- Closes the rear room of a servomotor against dust and water jets (IP65), and comes off when the position sensor is serviced.
- Datum: the rear shield's end face, z outward.
- Shield: 80 mm square with corners on a 99 mm circle; bore 68 mm, free for at least 7 mm of depth; its mouth narrows from 69 mm to 68 mm over the first 1.2 mm, to lead an O-ring in.
- Four M3 x 10 countersunk screws on an 86 mm circle, the first at 34.5°, into threads in the shield.
- O-ring of 1.5 mm cord between cover and bore.
- Turning shaft end, 8 mm across, reaches z 1.5; its nut, 15 mm across, reaches z 0.8. Leads lie round them, within 60 mm.
- Nothing may stand beyond z 15.
- Case temperature 100 °C; 1,500 a year.

The shaft's end stands 1.5 mm beyond the joint, so a flat plate would touch it. I make the cover 5 mm thick and hollow it out 62 mm across, down to a 2.5 mm end wall. That leaves 1 mm in front of the turning shaft and room for the leads.

A spigot, 5.5 mm long and 67.96 mm across, centres the cover in the bore. Its groove is 2 wide and leaves the cord 1.2 mm, so it is squeezed by a fifth, radially. The seal therefore doesn't depend on how tight the screws are. Under the groove, 1.8 mm of wall remains.

All of this is round, so a slice of square 6061-T6 bar is turned from both sides and drilled. The screw heads are sunk flush. At 6.8 mm across they leave about 1 mm to the flat sides, which is the tightest spot.

CAD program (build123d, mm):

```python
"""Rear cover. z runs outward from the motor's mounting face, so the brief's datum, the rear shield's end face, lies at COVER_Z."""

import math
from build123d import *

REGISTER_PLAY = 0.04  # a spigot under its bore, H7/g6
EDGE = 0.3  # broken edges and seams
DIAGONAL, PINWHEEL = 45, 10.5  # the screw holes lie PINWHEEL degrees round from the square's diagonals
M3_CLEAR = 3.4
BODY_W = 80
BODY_CORNER_D = 99
COVER_Z = 103
LENGTH = 108
CAVITY_D = 68
SPIGOT_L = 5.5
GLAND_DEPTH = 1.2
GLAND_W = 2
GLAND_LAND = 1
COVER_PCD = 86
COVER_SINK_D = 6.8
COVER_WALL = 2.5
COVER_POCKET_D = 62


def polar(r, degrees):
    return r * math.cos(math.radians(degrees)), r * math.sin(math.radians(degrees))


def ring_of(pcd, count, first):
    return [polar(pcd / 2, first + 360 * k / count) for k in range(count)]


COVER_SCREWS = ring_of(COVER_PCD, 4, DIAGONAL - PINWHEEL)


def half_section(points):
    """A half section from its (radius, z) corners, to be revolved about z."""
    with BuildSketch(Plane.XZ) as section:
        Polygon(*points, align=None)
    return section.sketch


def clipped_square(width, corner_d):
    with BuildSketch() as outline:
        Rectangle(width, width)
        Circle(corner_d / 2, mode=Mode.INTERSECT)
    return outline.sketch


def spigot_profile(bore, root, tip):
    """(radius, z) from root to tip of a spigot for that bore: its O-ring gland, the land that centres it, and its lead-in."""
    r, way = (bore - REGISTER_PLAY) / 2, math.copysign(1, tip - root)
    near, far = root + way * GLAND_LAND, root + way * (GLAND_LAND + GLAND_W)
    floor = bore / 2 - GLAND_DEPTH
    return [(r, root), (r, near), (floor, near), (floor, far), (r, far), (r, tip - way * EDGE), (r - EDGE, tip)]


tip = COVER_Z - SPIGOT_L
with BuildPart() as cover:
    extrude(Plane.XY.offset(COVER_Z) * clipped_square(BODY_W, BODY_CORNER_D), amount=LENGTH - COVER_Z)
    chamfer(cover.edges().group_by(Axis.Z)[-1], EDGE)
    revolve(half_section([*spigot_profile(CAVITY_D, COVER_Z, tip), (0, tip), (0, COVER_Z)]), axis=Axis.Z)
    with BuildSketch(Plane.XY.offset(tip)):
        Circle(COVER_POCKET_D / 2)
    extrude(amount=LENGTH - COVER_WALL - tip, mode=Mode.SUBTRACT)
    with Locations(Plane.XY.offset(LENGTH)), Locations(*COVER_SCREWS):
        CounterSinkHole(M3_CLEAR / 2, COVER_SINK_D / 2, counter_sink_angle=90)

result = cover.part
```
